This part closes the lower, oil-filled end of a pressure compensator on a seabed station. The datum is the end face of the compensator's tube, which has a 230 mm bore and a 250 mm outside diameter. Four M12 tie rods on a radius of 143 mm, the first at 65° from the x axis, pull the tube down on it. A piston inside comes down to 25 mm above the datum and may rest there.

Oil enters from below through an M8 nipple with 16 mm of thread, 60 mm off centre along y. The oil is at most 0.3 bar above the surrounding sea water, at any depth to 2,000 m. We need two a year.

The pressure difference is small: 0.03 MPa on a 230 mm bore pushes with about 1.25 kN. Sealing and corrosion decide the part, so I turn it from titanium grade 2, with the tube's seat and the seal spigot on one axis.

The spigot is 229.7 mm across, 0.15 mm clear a side, and 25 mm high, so its top face is the piston's bottom stop. An O-ring of 5.33 mm section sits halfway up. The groove leaves it 4.3 mm to the tube's bore, which squeezes it 19%, and at 7.2 mm wide it is 72% full. The spigot's top edge is tapered so that it enters the tube easily.

The flange is 320 mm across and 35 thick. That leaves 10 mm of metal outside the 13.5 mm rod holes. The M8 port is drilled right through and threaded 18 mm deep from below.

The model, in FreeCAD:

```python
"""Compensator plate."""

import FreeCAD as App
import Part
from FreeCAD import Vector
from math import cos, radians, sin

COMP_BORE = 230
COMP_PLATE, COMP_FLANGE, COMP_SPIGOT, TIE_R, TIE_AT, COMP_PORT = 320, 35, 25, 143, 65, 60
PITCH = {2.5: 0.45, 3: 0.5, 4: 0.7, 5: 0.8, 6: 1, 8: 1.25, 10: 1.5, 12: 1.75, 12.7: 1.27, 16: 2, 19.05: 1.5875, 20: 2.5}
CLEAR = {2.5: 2.9, 3: 3.4, 4: 4.5, 5: 5.5, 6: 6.6, 8: 9, 10: 11, 12: 13.5, 16: 17.5, 20: 22}
NIPPLE_THREAD = 16
UP = Vector(0, 0, 1)
DOWN = Vector(0, 0, -1)


def polar(r, angle):
    return r * cos(radians(angle)), r * sin(radians(angle))


def circle_of(r, count, start=0):
    return [polar(r, start + k * 360 / count) for k in range(count)]


def core(d):
    """The stock drill for a thread."""
    return round(d - PITCH[d] + 0.001, 1) if d > 3 else round(d - PITCH[d], 2)


def holes(piece, z, direction, points, d, depth):
    """Holes from a face at height z into the piece."""
    return piece.cut([Part.makeCylinder(d / 2, depth, Vector(x, y, z), direction) for x, y in points])


def spin(profile):
    """Revolves (radius, z) corners about z."""
    corners = [Vector(r, 0, z) for r, z in profile]
    section = Part.Face(Part.makePolygon(corners + corners[:1]))
    return section.revolve(Vector(0, 0, 0), UP, 360)


def groove(r, root, z, width):
    """Four corners of a groove about z, in rising order."""
    return [(r, z - width / 2), (root, z - width / 2), (root, z + width / 2), (r, z + width / 2)]


RING_GROOVE = 7.2
RING_DEPTH = 4.3
COMP_SEAL_R = COMP_BORE / 2 - 0.15
COMP_RIM = [(COMP_PLATE / 2 - 1, -COMP_FLANGE), (COMP_PLATE / 2, 1 - COMP_FLANGE), (COMP_PLATE / 2, -1), (COMP_PLATE / 2 - 1, 0), (COMP_SEAL_R, 0)]
COMP_LEAD_IN = [(COMP_SEAL_R, COMP_SPIGOT - 2), (COMP_SEAL_R - 1, COMP_SPIGOT)]
COMPENSATOR_PLATE = [(0, -COMP_FLANGE), *COMP_RIM, *groove(COMP_SEAL_R, COMP_BORE / 2 - RING_DEPTH, COMP_SPIGOT / 2, RING_GROOVE), *COMP_LEAD_IN, (0, COMP_SPIGOT)]

part = spin(COMPENSATOR_PLATE)
part = holes(part, 0, DOWN, circle_of(TIE_R, 4, TIE_AT), CLEAR[12], COMP_FLANGE)
part = holes(part, -COMP_FLANGE, UP, [(0, COMP_PORT)], core(8), COMP_FLANGE + COMP_SPIGOT)
part = holes(part, -COMP_FLANGE, UP, [(0, COMP_PORT)], 8, NIPPLE_THREAD + 2)

result = part
Part.show(result)
```
